A robot arm's turret turns on the base axis (z up, −y forward, underside z 0) and carries the shoulder axis, along x at y −75, z 207. Below, it takes a reducer of 210 mm body and 280 mm flange, eight M10 on 236 mm; a 76-tooth module 2 gear at z 22 to 40 in grease; a 72 × 8 mm shaft seal; and a 30 mm stop pin at y 157. On top, at y 100, a motor drives that gear's pinion: face at z 75, pilot 110, four M8 on 145 mm. The shoulder reducer's 170 mm carrier seats at x −102, with twelve M12 on 90 mm and a 12 mm dowel; its motor, same pattern, faces it at x −69. Cables rise through 56 mm on the axis. A cover takes three M5 at y 30, a switch flag two M5 at x −170. Peak torque is 4,000 N m at the shoulder and 2,600 at the base. 60 a year.

Two reducers, two motors and a sealed gear room have to sit in line in one stiff body. A weldment would distort round the seats. I cast it in ductile iron in a sand mould: it is stiff, and its weight rests on the base and loads no joint above.

Two cores form the hollows, one the gear room below and the other the cradle round the shoulder motor. The faces carry stock for milling. At the shoulder, a 15 mm web lies between carrier and screw heads. Twelve M12 of class 12.9, at about 65 kN each and friction 0.15, hold 12 × 65 × 0.15 × 0.045 = 5.3 kN m against 4.0.

O-ring grooves at flange and motor, the seal's seat, a nipple thread and a drain keep the grease in and let it be changed. The stop pin sits 30 mm deep, as a stop at 2,600 N m pushes it with 16.6 kN.

The part in CadQuery (millimetres):

```python
"""Turret."""

import math
import cadquery as cq

PITCH = {5: 0.8, 6: 1, 8: 1.25, 10: 1.5, 9.73: 0.907}
CLEAR = {12: 13.5}
G18 = 9.73
PLAY = 0.05
LEAD_IN = 0.5
STOCK, DRAFT = 3, 1.5  # of the castings


def ring(radius, count, start=0.0, centre=(0, 0)):
    return [polar(radius, start + 360 * k / count, centre) for k in range(count)]


def polar(radius, angle, centre=(0, 0)):
    return centre[0] + radius * math.cos(math.radians(angle)), centre[1] + radius * math.sin(math.radians(angle))


def grid(us, vs):
    return [(u, v) for u in us for v in vs]


def shifted(points, centre):
    return [(u + centre[0], v + centre[1]) for u, v in points]


SHOULDER_AHEAD = 75
SHOULDER_UP = 207
J2 = (-SHOULDER_AHEAD, SHOULDER_UP)
CABLE_WAY = 56
J1_PIN = (30, 80)
J1_PIN_AT = (0, 157)
J1_PIN_DEPTH = 30
J1_SEAL, J1_SEAL_Z, FILL_AT, DRAIN_AT, PINION_FLOOR = (50, 72, 8), 55, (0, 50), (0, 41), 9  # the spur gears' grease room
O_RINGS = {"flange": (210, 3), "motor": (110, 2)}  # bore and cord
SERVO_3KW5 = {"pilot": 110, "circle": 145, "screw": 8}
SERVO_2KW = {"pilot": 110, "circle": 145, "screw": 8}
REDUCER_1 = {"body": 210, "bolts": ring(118, 8, 22.5), "screw": 10}
REDUCER_2 = {"carrier": 170, "taps": ring(45, 12), "tap": 12, "dowel": (70, 0), "pin": 12}
DOWEL_PLAY, DOWEL_FLOAT = 0.03, 1.5  # a clocking dowel in its slot: across it, and each way along the radius
CARRIER_2 = -102
MOTOR_1 = 75
MOTOR_2 = -69
WEB_2 = -87
MODULE = 2
PINION_TEETH = 24
GEAR_TEETH = 76
PINION_AT = (0, MODULE * (PINION_TEETH + GEAR_TEETH) / 2)
TURRET_BASE = [(0, -3 * STOCK), (148, -3 * STOCK), (148, 12, 4), (135, 20, 12), (126, 42, 60), (112, 70, 15), (0, 75)]
TURRET_R, CRADLE_R, CRADLE_FLOOR, TURRET_BACK, TURRET_FACE = 110, 97, 78, 30, -105
TURRET_WALL = [(*J2, TURRET_R), (-70, 42, 14), (TURRET_BACK - 14, 42, 14), (0, 290, TURRET_BACK)]
TURRET_BAND, TURRET_TAIL, DRAIN_FACE = (-62, 3), 182, -144  # the raised band beside the shoulder; the back of the J1 motor's seat
COVER_SCREWS = [(-88, 170), (-88, 250), (62, 163)]
FLAG_FACE = -170
FLAG_SCREWS = grid((-11, 11), (18,))


def level(axis, at):
    if axis == "x":
        return cq.Workplane("YZ", origin=(at, 0, 0))
    if axis == "y":
        return cq.Workplane("XZ", origin=(0, at, 0))
    return cq.Workplane("XY", origin=(0, 0, at))


def outline(work, points):
    """A closed outline through (u, v) or (u, v, corner radius)."""
    for k, here in enumerate(points):
        before, after = points[k - 1], points[(k + 1) % len(points)]
        p = cq.Vector(*here[:2])
        back, on = (cq.Vector(*before[:2]) - p).normalized(), (cq.Vector(*after[:2]) - p).normalized()
        radius, half = here[2] if len(here) > 2 else 0, back.getAngle(on) / 2
        start, end = p + back * (radius / math.tan(half)), p + on * (radius / math.tan(half))
        work = work.lineTo(start.x, start.y) if k else work.moveTo(start.x, start.y)
        if radius:
            middle = p + (back + on).normalized() * (radius / math.sin(half) - radius)
            work = work.threePointArc((middle.x, middle.y), (end.x, end.y))
    return work.close()


def around(work, circles, grow=0.0):
    """The outline of a band drawn anticlockwise round circles (u, v, radius)."""
    pairs = list(zip(circles, circles[1:] + circles[:1]))
    leave = [math.degrees(math.atan2(b[1] - a[1], b[0] - a[0]) - math.acos((a[2] - b[2]) / math.dist(a[:2], b[:2]))) for a, b in pairs]
    for k, (a, goes) in enumerate(zip(circles, leave)):
        came = leave[k - 1]
        start, middle, end = (polar(a[2] + grow, came + (goes - came) % 360 * f, a) for f in (0, 0.5, 1))
        work = work.lineTo(*start) if k else work.moveTo(*start)
        work = work.threePointArc(middle, end)
    return work.close()


def span(u0, u1, v0, v1, radius=0):
    return [(u0, v0, radius), (u1, v0, radius), (u1, v1, radius), (u0, v1, radius)]


def drafted(u0, u1, reach, angle=DRAFT):
    """A strip u0 to u1 wide at the parting v = 0, narrowing both ways."""
    lean = reach * math.tan(math.radians(angle))
    return [(u0, 0), (u0 + lean, -reach), (u1 - lean, -reach), (u1, 0), (u1 - lean, reach), (u0 + lean, reach)]


def lug(shape, reach):
    """A boss on a casting's parting plane, drafted both ways."""
    half = outline(level("y", 0), shape).extrude(reach, taper=2 * DRAFT)
    return half.union(half.mirror("XZ"))


def machine(part, cuts):
    for how, axis, where, d, start, end in cuts.values():
        face = level(axis, start)
        depth = start - end if axis == "y" else end - start
        inward = math.copysign(1, depth)
        if d:
            part = part.cut(face.pushPoints(where).circle(d / 2).extrude(depth))
        else:
            part = part.cut(outline(face, where).extrude(depth))
        if how == "blind tap":
            part = part.cut(level(axis, end).pushPoints(where).circle(tap_drill(d) / 2).extrude(inward * 3 * PITCH[d]))
        if how == "bore":
            part = part.cut(cq.Solid.makeCone(d / 2 + LEAD_IN, d / 2 - 0.2, LEAD_IN + 0.2,
                                              face.plane.toWorldCoords(where[0]), face.plane.zDir * inward))
    return part


def tap_drill(d):
    return round(d - PITCH[d] + 0.001, 1)


def ring_depth(name):
    return round(0.76 * O_RINGS[name][1], 1)


def servo_screws(servo, centre=(0, 0)):
    return ring(servo["circle"] / 2, 4, 45, centre)


def turret_outer():
    wall = (
        around(level("x", -120), TURRET_WALL).extrude(200)
        .intersect(level("z", 0).polyline(drafted(TURRET_FACE - 2 * STOCK, 75, 200, 1)).close().extrude(400))
    )
    band = (
        around(level("x", -120), TURRET_WALL, TURRET_BAND[1]).extrude(120)
        .intersect(level("z", 0).polyline(drafted(TURRET_FACE - 2 * STOCK, TURRET_BAND[0] + 3, 200, 1)[:4]).close().extrude(400))
    )
    # seat of the J1 motor
    seat = outline(level("y", 0), span(-72, 72, -4 * STOCK, MOTOR_1 + 2 * STOCK + 1, 12)).extrude(TURRET_TAIL, taper=1).mirror("XZ")
    return (
        outline(level("y", 0), TURRET_BASE).revolve(360, (0, 0, 0), (0, 1, 0))
        .union(wall)
        .union(band)
        .union(seat)
        .union(lug(span(110, 174, 36, 68, 5), 24))  # spare lug for accessories; the next two take the drain plug and the switch flag
        .union(lug(span(-147, -100, 26, 64, 5), 26))
        .union(lug(span(FLAG_FACE - STOCK, -120, 5, 32, 4), 22))
        .intersect(level("x", -200).polyline([(v, u) for u, v in drafted(-2 * STOCK, 400, 200, 1.2)]).close().extrude(400))
    )


def turret_cores():
    opening = [(70, CRADLE_FLOOR), (130, CRADLE_FLOOR), (130, 340), (MOTOR_2 + STOCK, 340), (MOTOR_2 + STOCK, 300), (-52, 288), (-36, 232)]
    room = (
        around(level("x", MOTOR_2 + STOCK), [(*J2, CRADLE_R), (-62, 90, 12), (70, 90, 12), (60, 290, 40)])
        .extrude(130 - MOTOR_2 - STOCK)
        .union(level("y", 60).polyline(opening).close().extrude(260))
        .cut(outline(level("y", TURRET_BACK), span(52, 75, 60, 170, 3)).extrude(TURRET_BACK - 14))  # post for the cover's third screw
    )
    chamber = (
        outline(level("y", 0), [(0, -50), (100, -50), (100, 10), (88, 14), (86, 46, 10), (0, 46)])
        .revolve(360, (0, 0, 0), (0, 1, 0))
    )
    return room, chamber


def turret_casting():
    room, chamber = turret_cores()
    return turret_outer().cut(room).cut(chamber)


TURRET_CUTS = {
    "underside": ("face", "z", span(-152, 152, -152, TURRET_TAIL + 4, 20), None, -2 * STOCK - 1, 0),
    "flange's O-ring seat": ("pocket", "z", [(0, 0)], O_RINGS["flange"][0] + 8, 0, ring_depth("flange")),  # inside the bolts
    "J1 reducer pilot": ("bore", "z", [(0, 0)], REDUCER_1["body"] + PLAY, ring_depth("flange"), 11),
    "stop pin": ("bore", "z", [J1_PIN_AT], J1_PIN[0], 0, J1_PIN_DEPTH + 1),
    "J1 reducer screws": ("blind tap", "z", REDUCER_1["bolts"], REDUCER_1["screw"], 0, 19),
    "J1 motor face": ("face", "z", span(-120, 120, TURRET_BACK + 3, TURRET_TAIL + 8), None, MOTOR_1 + 8, MOTOR_1),
    "O-ring seat": ("pocket", "z", [PINION_AT], O_RINGS["motor"][0] + 6, MOTOR_1, MOTOR_1 - ring_depth("motor")),
    "J1 motor pilot": ("bore", "z", [PINION_AT], SERVO_2KW["pilot"] + PLAY, MOTOR_1 - ring_depth("motor"), MOTOR_1 - 6),
    "pinion room": ("pocket", "z", [PINION_AT], 60, MOTOR_1 - 6, PINION_FLOOR),
    "J1 motor screws": ("blind tap", "z", servo_screws(SERVO_2KW, PINION_AT), SERVO_2KW["screw"], MOTOR_1, MOTOR_1 - 16),
    "shoulder face": ("pocket", "x", [J2], 232, TURRET_FACE - 7, TURRET_FACE),
    "J2 carrier seat": ("bore", "x", [J2], REDUCER_2["carrier"] + PLAY, TURRET_FACE, CARRIER_2),
    "J2 input way": ("pocket", "x", [J2], 46, CARRIER_2, WEB_2 + 1),
    "flag face": ("face", "x", span(-26, 26, 2, 36, 4), None, FLAG_FACE - 4, FLAG_FACE),
    "J2 carrier screws": ("drill", "x", shifted(REDUCER_2["taps"], J2), CLEAR[REDUCER_2["tap"]], CARRIER_2, WEB_2),
    "drain face": ("pocket", "x", [DRAIN_AT], 17, DRAIN_FACE - 4, DRAIN_FACE),
    "drain plug": ("blind tap", "x", [DRAIN_AT], G18, DRAIN_FACE, DRAIN_FACE + 10),
    "drain way": ("drill", "x", [DRAIN_AT], 8, DRAIN_FACE, -78),
    "flag screws": ("blind tap", "x", FLAG_SCREWS, 5, FLAG_FACE, FLAG_FACE + 11),
    "J2 motor face": ("pocket", "x", [J2], 168, MOTOR_2 + 4, MOTOR_2),
    "J2 motor pilot": ("bore", "x", [J2], SERVO_3KW5["pilot"] + PLAY, MOTOR_2, WEB_2),
    "J2 motor screws": ("blind tap", "x", servo_screws(SERVO_3KW5, J2), SERVO_3KW5["screw"], MOTOR_2, MOTOR_2 - 16),
    "cable way": ("pocket", "z", [(0, 0)], CABLE_WAY, 44, 80),
    "shaft seal seat": ("bore", "z", [(0, 0)], J1_SEAL[1], 46, J1_SEAL_Z),
    "cover screws": ("blind tap", "y", COVER_SCREWS, 5, TURRET_BACK, TURRET_BACK - 11),
    "grease nipple": ("blind tap", "y", [FILL_AT], 6, TURRET_TAIL, TURRET_TAIL - 9),
    "grease way": ("drill", "y", [FILL_AT], 5, TURRET_TAIL, PINION_AT[1] + 28),
}

# A radial slot, for a dowel that only clocks what a pilot or another dowel centres.
dowel_width = REDUCER_2["pin"] + DOWEL_PLAY
dowel_slot = (
    level("x", CARRIER_2)
    .center(J2[0] + REDUCER_2["dowel"][0], J2[1] - REDUCER_2["dowel"][1])
    .slot2D(dowel_width + 2 * DOWEL_FLOAT, dowel_width)
    .extrude(REDUCER_2["pin"] + 3)
)

result = machine(turret_casting(), TURRET_CUTS).cut(dowel_slot)
```
